- Carries a belt pulley between bearings and takes a motor coupling at either end. Lengths are from the pulley's middle.
- Pulley hub: aluminium, 58 long, bore 35 H7, pressed on with a 10 × 8 × 45 key. It must stop at a fixed place.
- Bearings: two 61906 a side (bore 30, width 9, inner shoulder 35.2 across), inner faces at ±55, pressed on from outside.
- Couplings: expanding hubs in 23 H7 bores, 30 deep, mouths at ±105.
- The shaft is pushed in sideways through a 47 mm bore.
- Belt load up to 6 kN across the middle; 63.7 N m, reversing.
- 10 to 50 °C, no oil. 1,600 a year.

Every diameter must run true to the coupling bores, so this is turned from bar, and seat and journals are ground in one holding on those bores. Stainless 303 machines well and needs no plating on its fits.

The hub seat is 35.05 mm for a press fit, but its leading 12 mm are left at a free 34.8 mm, so the key finds its way before pressing starts. A 39 mm collar stops the hub and still passes the 47 mm bore. The journals are 30.01 mm and 18 mm long; outside them the ends drop to 29.8 mm, so bearings slide up to their seats.

A 16 mm hole runs through. With 3 kN a side, bending is 3,000 × (64 − 14.5) / 4,044 = 37 MPa in the plain section. I estimate about 105 MPa at the keyway, still to be tested.

The model, in build123d:

```python
"""Pulley shaft."""

from build123d import *

PULLEY_W, PULLEY_BORE = 53, 35  # between the flanges, as ISO 13050 asks for this belt; bore H7
FLANGE_T = 1.5
STAKE = 1
HUB_Y = PULLEY_W / 2 + FLANGE_T + STAKE
SHAFT_L, SHAFT_D, SHAFT_END_D, SHAFT_HOLE = 210, 34.8, 29.8, 16
SHAFT_BORE, SHAFT_BORE_L = 23, 30  # H7 in each end, for the expanding hub of a coupling
HUB_SEAT_D, HUB_PILOT = PULLEY_BORE + 0.05, 12  # s6, still tight at 60 C; the key finds its way on the pilot, before the press begins
COLLAR_D, COLLAR_L = 39, 4
KEY_W = 10
KEY_H = 8
KEY_L = 45
KEY_SUNK = 5
BEARING_BORE = 30
BEARING_W = 9
JOURNAL_D = BEARING_BORE + 0.01  # k5
BEARING_Y, SEAT_BEARINGS = 55, 2  # a matched pair on each side of the pulley shares the belt's pull
JOURNAL_L = SEAT_BEARINGS * BEARING_W
LEAD_IN = 0.3


def outline(corners, radius=0):
    """A face from its corners, rounded by radius."""
    if sum(a[0] * b[1] - a[1] * b[0] for a, b in zip(corners, [*corners[1:], corners[0]])) < 0:
        corners = corners[::-1]
    with BuildSketch(mode=Mode.PRIVATE) as sketch:
        Polygon(*corners, align=None)
        if radius:
            fillet(sketch.vertices(), radius)
    return sketch.sketch


def shaft_outline():
    """(radius, z) corners of the shaft's outside. It goes in with its -Z end first, until the collar meets the pulley."""
    body, seat, collar, tip = SHAFT_D / 2, HUB_SEAT_D / 2, COLLAR_D / 2, SHAFT_L / 2
    journal, end, past = JOURNAL_D / 2, SHAFT_END_D / 2, BEARING_Y + JOURNAL_L
    stub = [(body, BEARING_Y - LEAD_IN), (body - LEAD_IN, BEARING_Y), (journal, BEARING_Y), (journal, past), (end, past + 1), (end, tip - 1), (end - 1, tip)]
    middle = [(body, HUB_PILOT - HUB_Y - 1), (seat, HUB_PILOT - HUB_Y), (seat, HUB_Y), (collar - LEAD_IN, HUB_Y), (collar, HUB_Y + LEAD_IN),
              (collar, HUB_Y + COLLAR_L), (body, HUB_Y + COLLAR_L + collar - body)]
    return [*[(r, -z) for r, z in reversed(stub)], *middle, *stub]


def shaft_mouth():
    """(radius, z) corners of the coupling's seat in the +Z end, from outside in."""
    r, hole, tip = SHAFT_BORE / 2, SHAFT_HOLE / 2, SHAFT_L / 2
    return [(r + 1, tip), (r, tip - 1), (r, tip - SHAFT_BORE_L), (hole, tip - SHAFT_BORE_L - r + hole)]


mouth = shaft_mouth()
with BuildPart() as shaft:
    revolve(Plane.XZ * outline([*shaft_outline(), *mouth, *[(r, -z) for r, z in reversed(mouth)]]), Axis.Z)
    with BuildSketch(Plane.YZ.offset(PULLEY_BORE / 2 - KEY_SUNK)):
        SlotOverall(KEY_L, KEY_W, rotation=90)
    extrude(amount=KEY_H, mode=Mode.SUBTRACT)

result = shaft.part
```
